We need the front and near side of a 320 mm wide switchgear cabinet on a palletizing robot, 100 a year, for dusty indoor halls. Measured from the front face, the cabinet's centre plane and its foot (mm), the side ends at x = 871, the top sheet rises at 39° from a front height of 714 to the roof's underside at 998 and has both front corners cut off by 30 at 45°, the far wall starts behind the far cut corner, and M5 plinth screws enter the side at x = 60, 452 and 848, 10 up. The front takes a filter (124 square opening, 132 up) and a 22 mm isolator (502 up), the near cut corner an M16 mains plug 48 up, the side a fan (124 square, x = 640, 884 up), and inside the side hangs 25 kg of switchgear on four points, 650 x 620 apart, centred at x = 460, 395 up.

Front, both cut corners and the near side come from one sheet of 2 mm DC01 with three 45° bends. Separate panels would put upright welds on the visible front corners. This way the far wall and the top are the only outer sheets left to weld on.

- The laser cuts the 39° slope into the side and into the top of each corner strip, to carry the top sheet. The bend between the near strip and the side runs on up to the slope too, 738 above the foot at that corner. If it ended at the front's height, it would leave a slot 3 mm wide and about 24 mm high, open to dust.
- The corner strips are 42 mm wide. That leaves a flat for the 16.3 mm plug hole and its nut between the bends.
- Filter and fan snap into plain 124 mm square openings. The isolator's neck goes through a 22.3 mm hole, and its switch block is screwed on from behind.
- The switchgear hangs on bosses welded inside the side, so no screw heads show outside.
- Three 5.5 mm holes along the foot take the plinth screws.

At 100 a year, laser and press brake need no tooling of their own. Powder coating follows welding.

CAD program (FreeCAD, mm):

```python
"""Cabinet wall. Front, both bevels and the near side (toward -y), in one sheet.

z is measured from the hall floor; the cabinet's foot is at z = 160.
"""

from math import radians, tan

import FreeCAD as App
import Part
from FreeCAD import Vector

DECK_Z = 160
PLINTH = 20
SHEET, BEND_R, SEAM = 2, 2, 2
CABINET_W = 320
ROOF_Z = 1160
BEVEL = 30
KNEE_Z, SLOPE = 874, 39
SEAM_XS = (872, 1146)
SHELL_SCREW_XS = (60, 452, 848)
GRILLE_CUT = 124
FRONT_GRILLE_Z = 292
SIDE_GRILLE = (640, 1044)
PANEL_HOLE, ISOLATOR_Z, INLET_Z, INLET_D = 22.3, 662, 208, 16
HALF_W, SCREW_Z = CABINET_W / 2, DECK_Z + PLINTH / 2
CREST_X = (ROOF_Z - SHEET - KNEE_Z) / tan(radians(SLOPE))
CLEAR = {3: 3.4, 4: 4.5, 5: 5.5, 6: 6.6, 8: 9, 10: 11, 12: 13.5, 14: 15.5, 16: 17.5}
X, Y, Z = Vector(1, 0, 0), Vector(0, 1, 0), Vector(0, 0, 1)
SIDES = (-1, 1)


def clear(at, along, size, depth):
    return plain(at, along, CLEAR[size], depth)


def plain(at, along, d, depth):
    over = 0.5
    start = at - Vector(along).normalize() * over
    return Part.makeCylinder(d / 2, depth + 2 * over, start, along)


def bent_section(corners, thickness, radius):
    """The section of a bent sheet, to be extruded along its bends."""
    near = [Vector(x, y, 0) for x, y in corners]
    lefts = [Z.cross((b - a).normalize()) for a, b in zip(near, near[1:])]
    sides = []
    for depth in (0, thickness):
        r = radius + thickness - depth
        at = near[0] + lefts[0] * depth
        side = []
        for p, m, n in zip(near[1:-1], lefts, lefts[1:]):
            centre = p + (m + n) * ((radius + thickness) / (1 + m.dot(n)))
            a, b = centre - m * r, centre - n * r
            middle = centre - (m + n).normalize() * r
            side += [Part.LineSegment(at, a).toShape(), Part.Arc(a, middle, b).toShape()]
            at = b
        side.append(Part.LineSegment(at, near[-1] + lefts[-1] * depth).toShape())
        sides.append(side)
    first, last = [Part.LineSegment(p, p + n * thickness).toShape()
                   for p, n in ((near[0], lefts[0]), (near[-1], lefts[-1]))]
    return Part.Face(Part.Wire(sides[0] + [last] + sides[1][::-1] + [first]))


SHELL_X1, UNDER_ROOF, RISE_PER_X = SEAM_XS[0] - SEAM / 2, ROOF_Z - SHEET, tan(radians(SLOPE))
WALL = [(BEVEL, HALF_W), (0, HALF_W - BEVEL), (0, BEVEL - HALF_W), (BEVEL, -HALF_W), (SHELL_X1, -HALF_W)]
INLET = Vector(BEVEL / 2, BEVEL / 2 - HALF_W, INLET_Z)
BEND_REACH = (BEND_R + SHEET) * tan(radians(22.5))


def polygon_face(points):
    return Part.Face(Part.makePolygon(points + points[:1]))


def side_outline(x0):
    """What a side wall covers from x0 on, seen along y: under the slope and the roof."""
    outline = [(x0, DECK_Z), (SHELL_X1, DECK_Z), (SHELL_X1, UNDER_ROOF), (CREST_X + 2, UNDER_ROOF),
               (CREST_X - 2, UNDER_ROOF - 2 * RISE_PER_X), (x0, KNEE_Z + x0 * RISE_PER_X)]
    return polygon_face([Vector(x, -HALF_W, z) for x, z in outline])


def panel_screw_holes(xs, sides):
    return [clear(Vector(x, s * HALF_W, SCREW_Z), Y * -s, 5, SHEET) for x in xs for s in sides]


# The bend between the near strip and the side, from the front's height up to the slope; it keeps dust out under the top sheet
bend = polygon_face([Vector(BEND_R, 0, KNEE_Z), Vector(BEND_R + SHEET, 0, KNEE_Z),
                     Vector(BEND_R + SHEET, 0, UNDER_ROOF), Vector(BEND_R, 0, UNDER_ROOF)])
corner = bend.revolve(Vector(0, 0, 0), Z, 45)
corner.Placement = App.Placement(Vector(BEVEL + BEND_REACH, BEND_R + SHEET - HALF_W, 0), App.Rotation(Z, 225))
corner = corner.common(side_outline(BEVEL - BEND_REACH).extrude(Y * (BEND_R + SHEET)))

bevel = BEVEL * 2**0.5
wall = bent_section(WALL, SHEET, BEND_R).extrude(Z * (KNEE_Z - DECK_Z))
wall.translate(Vector(0, 0, DECK_Z))
uppers = []
for s in SIDES:
    start = Vector(0, s * (HALF_W - BEVEL), KNEE_Z)
    along, inward = Vector(1, s, 0).normalize(), Vector(1, -s, 0).normalize()
    end = bevel - BEND_REACH * (s < 0)
    gable = [start + along * BEND_REACH, start + along * end,
             start + along * end + Z * ((end - BEND_REACH) * along.x * RISE_PER_X)]
    uppers.append(polygon_face(gable).extrude(inward * SHEET))
uppers.append(side_outline(BEVEL + BEND_REACH).extrude(Y * SHEET))
wall = wall.multiFuse(uppers).removeSplitter()
wall = wall.fuse(corner)

front_grille = Part.makeBox(10, GRILLE_CUT, GRILLE_CUT,
                            Vector(-5, -GRILLE_CUT / 2, FRONT_GRILLE_Z - GRILLE_CUT / 2))
side_grille = Part.makeBox(GRILLE_CUT, 10, GRILLE_CUT,
                           Vector(SIDE_GRILLE[0] - GRILLE_CUT / 2, -HALF_W - 5, SIDE_GRILLE[1] - GRILLE_CUT / 2))
holes = [plain(Vector(0, 0, ISOLATOR_Z), X, PANEL_HOLE, SHEET),
         plain(INLET, Vector(1, 1, 0), INLET_D + 0.3, SHEET)] + panel_screw_holes(SHELL_SCREW_XS, [-1])
for tool in [front_grille, side_grille] + holes:
    wall = wall.cut(tool)

result = wall
Part.show(result)
```
